An air cylinder pushes the sliding plate of a carton gripper back and forth, and this piece joins its rod to the plate. The rod lies parallel to the plate, with its axis 18 mm above the plate's top face. It ends in an M12×1.25 thread, 24 mm long, on which a 6 mm lock nut also sits. The plate is aluminium, 12.7 mm thick, and can be drilled from below. Force is 754 N in either direction, reversed several hundred times an hour. As the slide travels, screw heads on the frame pass 30 mm above the plate, so nothing may stand higher. The gripper counts toward the robot's payload, so keep the piece light. 400 a year are needed.

A plain block is enough, so it is sawn from 6061-T6 flat bar of 28.6 × 22.2 mm to a length of 64 mm, then drilled and tapped. No face needs milling. At 28.6 mm high it clears the passing screw heads by 1.4 mm.

The rod screws into an M12×1.25 hole 18 mm above the base. The lock nut and a small gap take 8 mm of the rod's thread, which leaves 16 mm engaged in the block.

Two M8 screws come up through the plate, 32 mm apart, one on each side of the rod. Pushing 18 mm above the plate, the cylinder tips the block with 754 N × 18 mm = 13.6 Nm. Over the 11 mm from the screws to the block's edge that is about 0.6 kN per screw, far below their preload, so the joint never opens.

CAD program (CadQuery, mm):

```python
"""Rod lug. Its base lies on the plate's top face at y = 0, y points up, and the rod runs along z."""

import cadquery as cq

PITCH = {8: 1.25}
RAIL_HIGH = 40
CYLINDER_DROP = 22
LUG, LUG_SCREWS = (64, 28.575, 22.225), (-16, 16)
ROD_D = 12
SCREW_D, SCREW_DEPTH = 8, 13

# Drill's diameter, its depth, and the depth of the tap that follows.
pitch = PITCH[SCREW_D]
core = round(SCREW_D - pitch + 0.01, 1)
deep = SCREW_DEPTH + 4.5 * pitch + 0.5
full = SCREW_DEPTH + 3 * pitch
tip = 0.3 * core

lug = (
    cq.Workplane("XY")
    .box(*LUG, centered=(True, False, False))
    .faces(">Z")
    .workplane(origin=(0, RAIL_HIGH - CYLINDER_DROP, 0))
    .hole(ROD_D)
)

screw_hole = (
    cq.Workplane("XY")
    .polyline([
        (0, 0),
        (SCREW_D / 2, 0),
        (SCREW_D / 2, full),
        (core / 2, full),
        (core / 2, deep),
        (0, deep + tip),
    ])
    .close()
    .revolve(360, (0, 0), (0, 1))
)
for a in LUG_SCREWS:
    lug = lug.cut(screw_hole.translate((a, 0, LUG[2] / 2)))

result = lug
```
